At the top of a winder's mast, a row of eight ceramic rollers turns the wire from rising to falling. One of these parts closes each end of the row. The axle's centre is the datum.

- Fixed steel axle, 8 mm. The part must be locked on it against turning and sliding.
- Rollers are 23 mm across. Their inner races, 9.5 mm outside, stand 0.1 mm proud of the end rollers and bear on the part.
- A strip 15 mm wide and 3 mm thick hangs in front, with eyelets for the wire. One M4 × 10 screw holds it, 7 mm below the axle and 27 mm in front.
- A 2 mm tie strip joins both parts from below, 14 mm under the axle. Its M4 × 8 screw is 6 mm behind the axle.
- The wire, under 30 N, loads the rollers with up to 60 N; the strips only steady it.
- 1,000 a year, the same for both ends.

Everything fastens to the edges, because the flat inner side has to face the rollers. A small block does it: 40 × 24 × 6 mm in 6061, milled, drilled in a jig and anodised.

The front edge lies 27 mm before the axle and the underside 14 mm below it, where the two strips seat. At 14 mm the tie strip also passes 2.5 mm under the rollers. The rear edge, at 13 mm, takes an M3 set screw that runs straight in to the 8 mm axle bore and locks the cheek.

The two M4 holes are 10 mm deep, while their screws enter 7 and 6 mm. In a 6 mm edge they leave just 1 mm of wall on each side. That is enough for strips that only steady the wire, but these screws must be tightened with care.

All threaded holes lie in the middle of the thickness, so one part serves both ends.

CAD program (CadQuery, mm):

```python
"""Head cheek."""

import cadquery as cq

AXLE_D = 8
HEAD_CHEEK_T = 6
HEAD_FRONT = -27
HEAD_REAR = 13
HEAD_TOP = 10
HEAD_UNDER = -14
TIE_Y = 6
HANGER_Z = -7


def make_head_cheek():
    cheek = (
        cq.Workplane("XY")
        .center((HEAD_REAR + HEAD_FRONT) / 2, (HEAD_TOP + HEAD_UNDER) / 2)
        .rect(HEAD_REAR - HEAD_FRONT, HEAD_TOP - HEAD_UNDER)
        .extrude(HEAD_CHEEK_T / 2, both=True)
    )
    axle = cq.Workplane("XY").circle(AXLE_D / 2).extrude(HEAD_CHEEK_T, both=True)
    rear = cq.Workplane("YZ", origin=(HEAD_REAR, 0, 0)).circle(3 / 2).extrude(-HEAD_REAR)
    hanger = cq.Workplane("YZ", origin=(HEAD_FRONT, HANGER_Z, 0)).circle(4 / 2).extrude(10)
    tie = cq.Workplane("XZ", origin=(TIE_Y, HEAD_UNDER, 0)).circle(4 / 2).extrude(-10)
    return cheek.cut(axle).cut(rear).cut(hanger).cut(tie)


result = make_head_cheek()
```
